Grip on wood, tile and carpet is the job of this part, which runs on the driven wheels of a 2.5 kg home robot. The wheel's nylon rim is 52 mm across and 15 wide, with a central bead 54.4 across and 2 wide that has 12 notches; the axle is 30 mm above the floor. One wheel carries up to 18 N, turns at up to 94 rpm and gets up to 0.5 N m from its motor. It must also pull the robot over 5 mm sills. The wheel slot leaves 8.5 mm inward from the wheel's middle, and 6,000 are needed a year.

A tyre stretched over the rim could creep round or roll off at a sill. I mould it straight onto the rim in thermoplastic elastomer, which fills the notches and locks against the bead. At 0.5 N m the bead passes about 19 N, spread over 12 notches.

The outside diameter follows from the axle height: 60 mm. The width matches the rim at 15 mm, which leaves 1 mm to the slot. That gives 4 mm of rubber on the rim and 2.8 over the bead.

Twenty-four cross grooves, 1.4 mm wide and 0.8 deep, give the tread edges that can catch a sill. They stay shallow, so 2 mm of rubber remains over the bead. The shoulders are rounded to 3 mm, so the wheel turns on the spot without scrubbing on a sharp edge.

The part in CadQuery (millimetres):

```python
"""Tyre."""

import cadquery as cq

WHEEL_R = 30
TYRE_W = 15
RIM_R = 26
TREADS = 24


def wheel_rim():
    """The hub's envelope: its rim with a notched bead that keys the tyre."""
    rim = (
        cq.Workplane("XZ")
        .polyline(
            [
                (0, -TYRE_W / 2),
                (RIM_R, -TYRE_W / 2),
                (RIM_R + 0.15, 0),
                (RIM_R, TYRE_W / 2),
                (0, TYRE_W / 2),
            ]
        )
        .close()
        .revolve(360, (0, 0), (0, 1))
    )
    notches = (
        cq.Workplane("XY")
        .polarArray(RIM_R + 2.2, 0, 360, 12)
        .circle(1.8)
        .extrude(1, both=True)
    )
    bead = cq.Workplane("XY").circle(RIM_R + 1.2).extrude(1, both=True).cut(notches)
    return rim.union(bead)


treads = (
    cq.Workplane("XY")
    .polarArray(WHEEL_R, 180 / TREADS, 360, TREADS)
    .rect(1.6, 1.4)
    .extrude(TYRE_W / 2, both=True)
)

tyre = (
    cq.Workplane("XY")
    .cylinder(TYRE_W, WHEEL_R)
    .edges("%CIRCLE")
    .fillet(3)
    .cut(treads)
    .cut(wheel_rim())
)

result = tyre
```
